Design the compound gear that lifts the drive from the lower to the upper level of a palm-sized robot servo. It spins on a fixed 1.5 mm pin between two thrust faces 8.2 mm apart; measured up from the lower one, it is driven by a 13-tooth pinion (module 0.25, shift +0.4) whose full teeth reach from −0.5 to 1.5, and drives a 40-tooth wheel (module 0.3, shift −0.4, 12.4 mm over its tips) from 6.1 to 8.1, both on one parallel shaft 7.5 mm away. Between them that shaft carries teeth 5.5 mm across, from 2.0 to 6.1; the driving pinion brings up to 34 mN m, the room is greased for life, and 800,000 gears are needed a year.

With 7.5 mm between shafts, the lower mesh has 60 teeth in all and the upper one 50. That leaves a wheel of 47 and a pinion of 10.

The torque rises to 34 × 47/13 = 123 mN m, which puts 82 N on the small pinion. Over 2 mm of face, with a form factor of 0.3, the root sees about 460 MPa. Hardened 42CrMo4 carries that; a plastic gear would not. The piece is metal injection moulded, and its bore is reamed to 1.53.

A plain neck, 4.3 mm across at its foot, joins the two levels and is thicker than the pinion, so the long middle is stiff. It ends 0.6 mm below the driven wheel, whose tips come within 1.3 mm of this axis and would hit it. The gear is 8.0 mm long and has 0.2 of end play.

The model, in build123d:

```python
"""Second gear. It turns about z, and the lower thrust face lies at z = 6.2."""

import math
from build123d import *

STAGES = [(0.25, 9, 51), (0.25, 13, 47), (0.3, 10, 40), (0.4, 11, 41)]  # module, pinion, wheel; motor first
SHIFT = 0.4  # in modules; the pinions take it and the wheels give it
BACKLASH, DEDENDUM = 0.2, 1.3  # in modules, for teeth left as moulded and hardened, in moulded seats; the backlash comes off the wheels
CENTRES = [m * (a + b) / 2 for m, a, b in STAGES]
MID_PIN = (CENTRES[3], 0)
SIDE_PIN_ANGLE, MOTOR_ANGLE = 22, -13
SIDE_PIN, MOTOR_AT = [(CENTRES[3] + a * math.cos(math.radians(t)), a * math.sin(math.radians(t))) for a, t in ((CENTRES[1], SIDE_PIN_ANGLE), (CENTRES[0], MOTOR_ANGLE))]
PINION_Z = [(3.5, 5.7), (5.7, 8.1), (11.7, 14.3), (8.2, 12.3)]
WHEEL_Z = [(4.6, 5.7), (6.3, 7.6), (12.3, 14.3), (8.2, 11.7)]  # with all end play taken up, 0.3 stays between gears that overlap
PINS = {"Main gear pin": (MID_PIN, 2, 1.2, 16), "Side gear pin": (SIDE_PIN, 1.5, 2.9, 14)}  # place, diameter, z of the floor that it is pressed to, length
BORE_PLAY, BORE_LEAD_IN = 0.03, 0.15
MAIN_BORE, SIDE_BORE = (d + BORE_PLAY for _, d, _, _ in PINS.values())


def posts(points, d, z0, z1, draft=0.0, mode=Mode.ADD, on=Plane.XY):
    """Round posts or holes, d across at z0, that narrow by the draft toward z1."""
    far = d / 2 - abs(z1 - z0) * math.tan(math.radians(draft))
    feet = [Plane(on.from_local_coords((x, y, z0)), on.x_dir * 3 - on.y_dir * 4, on.z_dir * (z1 - z0)) for x, y in points]
    add([Solid.make_cone(d / 2, far, abs(z1 - z0), foot) if draft else Solid.make_cylinder(d / 2, abs(z1 - z0), foot) for foot in feet], mode=mode)


def turned(profile, mode=Mode.ADD):
    """Revolves a profile of (radius, z) corners about z."""
    with BuildSketch(Plane.XZ) as half:
        Polygon(*profile, align=None)
    revolve(half.sketch, Axis.Z, mode=mode)


def polar(radius, degrees):
    return radius * math.cos(math.radians(degrees)), radius * math.sin(math.radians(degrees))


CENTRE = [(0, 0)]


def teeth(module, count, shift, thinned, z0, z1):
    """An involute spur gear of 20 degrees, with a tooth on +x."""
    pressure = math.radians(20)
    pitch = module * count / 2
    base, root, tip = pitch * math.cos(pressure), pitch + module * (shift - DEDENDUM), pitch + module * (shift + 1)

    def half_tooth(r):
        roll = math.acos(min(base / r, 1))
        return math.degrees((math.pi / 2 + 2 * shift * math.tan(pressure) - thinned) / count + math.tan(pressure) - pressure - math.tan(roll) + roll)

    foot = max(base, root)
    with BuildLine() as tooth:
        for way in (-1, 1):
            ThreePointArc(*(polar(r, way * half_tooth(r)) for r in (foot, (foot + tip) / 2, tip)))
            if root < base:
                Line(polar(root, way * half_tooth(base)), polar(base, way * half_tooth(base)))
        Line(polar(tip, -half_tooth(tip)), polar(tip, half_tooth(tip)))
        Line(polar(root, half_tooth(foot)), polar(root, 360 / count - half_tooth(foot)))
    outline = Wire([edge.rotate(Axis.Z, k * 360 / count) for k in range(count) for edge in tooth.edges()])
    extrude(Pos(0, 0, z0) * Face(outline), z1 - z0, dir=(0, 0, 1))


def pinion(stage):
    teeth(STAGES[stage][0], STAGES[stage][1], SHIFT, 0, *PINION_Z[stage])


def wheel(stage):
    teeth(STAGES[stage][0], STAGES[stage][2], -SHIFT, BACKLASH, *WHEEL_Z[stage])


def gear_bore(stage, d, finished):
    """A compound gear's bore is moulded small, between its two lead-ins, and reamed; it is too small to grind."""
    ends = (*WHEEL_Z[stage], *PINION_Z[stage + 1])
    low, high, r, mouth = min(ends), max(ends), d / 2 if finished else d / 2 - 0.15, d / 2 + BORE_LEAD_IN
    turned([(0, low), (mouth, low), (r, low + mouth - r), (r, high - mouth + r), (mouth, high), (0, high)], Mode.SUBTRACT)


finished = True

with BuildPart() as gear:
    wheel(1)
    posts(CENTRE, 4.3, WHEEL_Z[1][1], PINION_Z[2][0], 1)
    pinion(2)
    gear_bore(1, SIDE_BORE, finished)

result = gear.part
```
